This lid closes the open outer side of a camera housing. The housing must stay dry inside, and the lid comes off for service.

Take the housing's rim as the reference plane, and the tilt axis, which crosses it at right angles, as centre. The rim is 134 mm long. It is 102 mm high at both ends and crowned to 110 mm in the middle, with R4 corners. Its M3 threads are 33 mm before and behind the axis, 49 mm above and below it. The foam gasket is 1.5 mm thick and works best squeezed to 1 mm. No screw may pierce the sealed area.

A drying pad, 40 × 20 × 4 mm, sticks to the lid's inside, centred 20 mm below the axis. The housing's front has a groove, 2 mm wide and 0.8 mm deep, 41 mm below the axis, which must be taken up again on the lid's outer face.

Expect drips and handling. 100 a year.

A lid that bends between its screws would let the foam leak, so I make it from 3 mm 6061 and control the squeeze by metal contact. It is milled on a vacuum fixture, which leaves the edge free to follow the housing's outline, then tumbled and powder-coated.

The inside is sunk by 1 mm within a 1 mm rim. The rim lands on the housing, and the 1.5 mm foam is squeezed to exactly that depth. At each screw a land, 6 mm wide, stays at rim height and joins the edge. The screws therefore clamp metal on metal, outside the seal.

Their countersinks are about 1.7 mm deep, so the heads lie flush. The outer groove takes up the housing's line on the lid's face and ends 25 mm behind the axis; the lid's front edge between them stays plain. Over the sunk area it leaves 3 - 1 - 0.8 = 1.2 mm of metal. The drying pad sticks to the flat inside.

CAD program (OpenSCAD, mm):

```openscad
// Pod cover right.
//
// x runs outward along the tilt axis, y to the rear, z up. The housing's rim is at x = 142, and the lid's outer face at x = 145.

$fn = 96;
eps = 0.01;

GASKET_SEAT = 1;
POD_OUT = 145;
POD_HALF_L = 67;
POD_END = 51;
POD_CROWN = 55;
POD_R = 4;
POD_COVER = 3;
GROOVE_Z = -41;
GROOVE_W = 2;
GROOVE_DEEP = 0.8;
GROOVE_END = 24;
POD_SCREW = [33, 49];
SCREW_M = 3;
CLEAR = 3.4;

function four(a, b) = [[-a, -b], [a, -b], [a, b], [-a, b]];

// A clearance hole along -z for an ISO 10642 countersunk screw.
module sunk(m, depth) {
    head = 2.24 * m;
    rotate_extrude()
        polygon([
            [0, eps],
            [head / 2 + eps, eps],
            [CLEAR / 2, (CLEAR - head) / 2],
            [CLEAR / 2, -depth - eps],
            [0, -depth - eps]
        ]);
}

POD_RIM = POD_OUT - POD_COVER;
GASKET_LAND = 6;

// A pod seen from the side: flat ends, crowned top and bottom.
module pod_outline(inset = 0) {
    y = POD_HALF_L - inset;
    end = POD_END - inset;
    crown = POD_CROWN - inset;
    rise = crown - end;
    crown_r = (y * y + rise * rise) / (2 * rise);

    offset(r = POD_R - inset)
        offset(delta = -(POD_R - inset))
            intersection() {
                square([2 * y, 2 * crown], center = true);
                translate([0, crown - crown_r]) circle(crown_r, $fn = 1440);
                translate([0, crown_r - crown]) circle(crown_r, $fn = 1440);
            }
}

// Inside the cover's rim, and inside a land at each screw: the screws clamp metal on metal, and lie outside the seal.
module gasket_seat() {
    offset(r = 2.6)
        offset(delta = -2.6)
            difference() {
                pod_outline(1);
                for (p = four(POD_SCREW[0], POD_SCREW[1]))
                    hull()
                        for (out = [0, 2 * GASKET_LAND])
                            translate([p[0], p[1] + sign(p[1]) * out])
                                circle(d = GASKET_LAND);
            }
}

module groove() {
    hull()
        for (y = [-POD_HALF_L - GROOVE_W, GROOVE_END])
            translate([y, GROOVE_Z])
                circle(d = GROOVE_W);
}

// Drawn in the y-z plane, with the thickness along x.
translate([POD_RIM, 0, 0])
    rotate([90, 0, 90])
        difference() {
            linear_extrude(POD_COVER)
                pod_outline();

            translate([0, 0, -eps])
                linear_extrude(GASKET_SEAT + eps)
                    gasket_seat();

            translate([0, 0, POD_COVER - GROOVE_DEEP])
                linear_extrude(GROOVE_DEEP + eps)
                    groove();

            for (p = four(POD_SCREW[0], POD_SCREW[1]))
                translate([p[0], p[1], POD_COVER])
                    sunk(SCREW_M, POD_COVER);
        }
```
